Each wheel of a robot cart is driven by a belt and hangs outside its two bearings. This shaft joins wheel, pulley and bearings. Distances run outward from the outer bearing's outer face.

- Bearings: bore 15 mm, 9 mm wide, inner rings 20.4 mm across. They fill 0 to −46 mm with a 28 mm spacer between them, and must not creep on the shaft.
- A bracket covers 0 to 6 mm. The shaft drops out through its 20 mm wide slot.
- Screw heads reach 10 mm. The pulley, bore 15 mm, fills 12 to 36 mm.
- The wheel hub, bore 15 mm, fills 36 to 89 mm and is clamped from the outer end. Both bores have keyways for a 5 mm key.
- Loads: 725 N upward at 62.5 mm, with half the cart on one wheel; belt pull of 940 N upward at 21.5 mm; torque 15 N m, against which the ground pushes the 100 mm wheel 300 N forward and, as its rollers stand at 45°, 300 N sideways.
- 400 a year.

Load and belt bend the shaft the same way, and most at the middle of the outer bearing: 725 × 67 + 940 × 26 = 73 N m. The sideways push, 50 mm below the shaft, can add 300 × 50 = 15 N m, and the forward push bends it by 300 × 67 = 20 N m square to that: √(88² + 20²) = 90 N m in all. On 15 mm diameter that is 270 MPa, above the 235 MPa at which mild steel yields, so I turn it from quenched and tempered 42CrMo4.

This stress reverses at every turn, and a sharp corner where the journal meets the collar would start a crack. That corner therefore has a radius of 0.3 mm, the most that the bearing's own corner clears. Even so the corner raises the 250 MPa there about 2.4 times, to 600 MPa: below the steel's yield of 750 MPa, but above the 450 MPa or so that it bears for ever, so full load must stay brief. With a quarter of the cart on the wheel and the motor's rated 6 N m it is 360 MPa, which lasts; the belt, tensioned for the peak, still pulls 940 N then.

The journal is ground to k5, 15.001 to 15.009 mm, for a press fit; the program draws it at 15.01 mm. A circlip groove at −46 mm keeps the inner bearing on. A collar 18.4 mm across and 12 mm long bears on the outer bearing's inner ring, sets the pulley clear of the screw heads and still passes the 20 mm slot. Its corner at the pulley bends at 190 MPa under full load. It also has a radius of 0.3 mm, and the stress there peaks at about 450 MPa. I ask the pulley's designer for a chamfer of 0.5 mm on the bore, to clear that radius.

Beyond it the shaft is 14.98 mm, so that pulley and hub slide on. One keyseat, 70 mm long, serves both, and the end screw carries no torque. The shaft stops at 88.5 mm, 0.5 mm inside the hub, so the M6 screw's washer clamps the hub and not the shaft.

The part in OpenSCAD (millimetres):

```openscad
// Wheel shaft.

$fn = 96;

WHEEL_Y = 212.5;
HUB_W = 48;
STAR_T = 2.5;
AXLE_END = 150;
BLOCK = [56, 37, 48];
KEYSEAT = 3;
SHAFT_D = 15;
KEY = 5;
KEY_L = 70;
PULLEY_L = 24;
SHAFT_COLLAR = 18.4;
SHAFT_ROUND = 0.3;  // in the corners at both ends of the collar; the bearing clears no more
PULLEY_Y = WHEEL_Y - HUB_W / 2 - STAR_T - PULLEY_L;
FIT = 0.04;
PRESS = 0.01;
DRIVE_FIT = 0.02;
LEAD_IN = 0.5;
PITCH = 1;  // M6
eps = 0.01;

BEARING_DEPTH = BLOCK[2] - 2;
SHAFT_END = WHEEL_Y + HUB_W / 2 + STAR_T - 0.5 - AXLE_END;
KEY_AT = PULLEY_Y - AXLE_END + 3 + KEY_L / 2;

function arc(x, y, r, from, to, steps = 8) =
    [for (k = [0:steps]) let (a = from + (to - from) * k / steps) [x + r * cos(a), y + r * sin(a)]];

// A threaded hole down from the origin; it ends in the drill's point.
module tap(screw, depth) {
    d = screw - PITCH;
    drilled = depth + 1.6 * PITCH;
    rotate_extrude()
        polygon([
            [0, eps], [screw / 2, eps], [screw / 2, -depth], [d / 2, -depth],
            [d / 2, -drilled], [0, -drilled - 0.3 * d]
        ]);
}

module keyway() {
    width = KEY - DRIVE_FIT;
    translate([SHAFT_D / 2 - KEYSEAT, 0, KEY_AT])
        rotate([90, 0, 90])
            linear_extrude(KEY)
                hull()
                    for (side = [-1, 1])
                        translate([0, side * (KEY_L - width) / 2])
                            circle(d = width);
}

// z = 0 is the outer bearing's shoulder, and the journal is k5. One DIN 6885 key drives
// pulley and hub, so the end screw carries no torque; the groove takes a DIN 471 circlip.
module wheel_shaft() {
    r = (SHAFT_D + PRESS) / 2;
    slide = (SHAFT_D - FIT / 2) / 2;
    collar = PULLEY_Y - AXLE_END;
    clip = -BEARING_DEPTH;

    difference() {
        rotate_extrude()
            polygon(concat(
                [
                    [0, clip - 4], [r - 1, clip - 4], [r, clip - 3],
                    [r, clip - 1.1], [7.15, clip - 1.1], [7.15, clip], [r, clip]
                ],
                arc(r + SHAFT_ROUND, -SHAFT_ROUND, SHAFT_ROUND, 180, 90),
                [[SHAFT_COLLAR / 2, 0], [SHAFT_COLLAR / 2, collar]],
                arc(slide + SHAFT_ROUND, collar + SHAFT_ROUND, SHAFT_ROUND, 270, 180),
                [[slide, SHAFT_END - LEAD_IN], [slide - LEAD_IN, SHAFT_END], [0, SHAFT_END]]
            ));
        keyway();
        translate([0, 0, SHAFT_END])
            tap(6, 12);
    }
}

wheel_shaft();
```
